- Side arm that joins a camera gimbal's tilt motor to the roll bar behind the camera.
- Datum: the tilt axis; x outward from the motor plate's outer face, y to the rear, z up.
- Motor plate lies inside x = 0: two M4 at y 39, z ±5.5, and two 3 mm dowels at y 39, z ±12.5. The motor, 62 across, stands outward on the axis.
- Roll bar, 32 high: a step 5 deep with its seat at y = 216, from x = -68.5 to -18. M4 at x -61 and -42, z ±9; 3 mm dowels at x -64 and -34, z 0.
- The camera cradle swings inside: within 4 of x = 0 out to radius 100, and within 12 out to radius 138.
- Hard landing: 165 N down at the tilt axis.
- 40 a year, outdoors.

The cradle needs nearly the full width up to 138 behind the axis, but the roll bar ends 18 inside the arm. So the arm runs straight to 137 and then cranks inward. It is milled from 6061, 32 high like the bar and 14 thick along the straight part.

It starts at y = 33, which clears the motor by 2.

The rear end is a tongue, 5 thick, that fills the step in the bar. The landing load makes 165 N x 0.21 m = 35 N·m there. Over screw rows 18 apart that is 1.9 kN a row, or about 1 kN for each M4. The dowels hold the angle.

Five pairs of windows, 26 x 10, lighten the side and leave a middle strip of 5 and edges of 3.5. That section still has about 1,260 mm³ in bending, so the overall stress along the side stays below 30 MPa.

The tongue is worked hardest. The 35 N·m twists it between the crank and the first screws, where a dowel hole leaves 29 of its 32: 35,000 / (0.3 x 29 x 5²) = about 160 MPa in shear, and 6061-T6 yields at about 160. The bar's seat takes part of that, but how much is not worked out, so the tongue as drawn can't be counted on for the hard landing. It must be 6 thick, standing 1 proud of the bar's front: 35,000 / (0.3 x 29 x 6²) = about 112 MPa. An M4 x 12 then still has 6 of thread in the bar, and the cradle stays far in front.

The part in build123d (millimetres):

```python
"""Motor yoke arm."""

from build123d import *

CLEAR = {2: 2.4, 3: 3.4, 4: 4.5, 5: 5.5, 6: 6.6, 8: 8.4}
DOWEL_D = 3
PIN_BOND = 0.05
Y_TILT = -66
Y_ROLL = 169
OUTPUT_Z = -12
YOKE_H, YOKE_T, YOKE_SPAN, ROLL_BAR_T, ROLL_BAR_LENGTH, YOKE_KNEE, YOKE_SCREW_Z = 32, 14, 272, 12, 236, 137, 9
LAP_T = 5
LAP_START = 68
LAP_SCREW_X = (75, 94)
LAP_DOWEL_X = (72, 102)
YOKE_DEPTH = Y_ROLL + OUTPUT_Z - Y_TILT  # from the tilt axis to the back of the roll bar
YOKE_WINDOWS, YOKE_WINDOW_L, YOKE_WINDOW_H, YOKE_ROW_PITCH = (33, 63, 93, 123, 155, 186), 26, 10, 15
TILT_SCREW_Y = 39
TILT_ARM_START = 33
TILT_SCREW_Z = 5.5
TILT_DOWEL_Z = 12.5
TILT_PLATE_SCREWS, TILT_PLATE_DOWELS = ([(side * z, TILT_SCREW_Y) for side in (1, -1)] for z in (TILT_SCREW_Z, TILT_DOWEL_Z))
LAP_SCREWS, LAP_DOWELS = [(x, side * YOKE_SCREW_Z) for x in LAP_SCREW_X for side in (1, -1)], [(x, 0) for x in LAP_DOWEL_X]
DOWEL_HOLE = DOWEL_D + PIN_BOND
DOWN = (Align.CENTER, Align.CENTER, Align.MAX)


def holes(plane, points, d, depth):
    with Locations(*(plane.location * Pos(*p) for p in points)):
        Cylinder(d / 2, depth, align=DOWN, mode=Mode.SUBTRACT)


YOKE_INSET, LAP_Y = YOKE_SPAN / 2 - LAP_START, YOKE_DEPTH - ROLL_BAR_T
LAP_FACE = Plane(origin=(-YOKE_SPAN / 2, LAP_Y + LAP_T, 0), x_dir=(1, 0, 0), z_dir=(0, 1, 0))


def yoke_plan(start):
    """A side arm from above: its inner face on x = 0, the tilt axis on y = 0, cranked in to the tongue that lies on the roll bar."""
    bar_end = (ROLL_BAR_LENGTH - YOKE_SPAN) / 2
    points = [(0, start), (YOKE_T, start), (YOKE_T, YOKE_KNEE + 2), (bar_end + 2, LAP_Y + LAP_T), (-YOKE_INSET, LAP_Y + LAP_T), (-YOKE_INSET, LAP_Y), (bar_end - 11, LAP_Y), (0, YOKE_KNEE)]
    with BuildSketch() as plan:
        Polygon(*points, align=None)
        for corner, radius in ((2, 10), (3, 3), (6, 6.5), (7, 10)):
            fillet(plan.vertices().sort_by_distance((*points[corner], 0))[0], radius)
    return plan.sketch


def yoke_windows(places):
    with BuildSketch(Plane.YZ) as windows:
        with Locations(*((y, 0) for y in places)):
            with GridLocations(0, YOKE_ROW_PITCH, 1, 2):
                RectangleRounded(YOKE_WINDOW_L, YOKE_WINDOW_H, 4.5)
    return windows.sketch


def yoke_arm(start, windows):
    with BuildPart() as arm:
        extrude(yoke_plan(start), YOKE_H / 2, both=True)
        extrude(yoke_windows(windows), YOKE_INSET + YOKE_T, both=True, mode=Mode.SUBTRACT)
        holes(LAP_FACE, LAP_SCREWS, CLEAR[4], LAP_T)
        holes(LAP_FACE, LAP_DOWELS, DOWEL_HOLE, LAP_T)
    return arm.part


with BuildPart() as arm:
    add(yoke_arm(TILT_ARM_START, YOKE_WINDOWS[1:]))
    holes(Plane.YZ.offset(YOKE_T), [(y, z) for z, y in TILT_PLATE_SCREWS], CLEAR[4], YOKE_T)
    holes(Plane.YZ.offset(YOKE_T), [(y, z) for z, y in TILT_PLATE_DOWELS], DOWEL_HOLE, YOKE_T)

result = arm.part
```
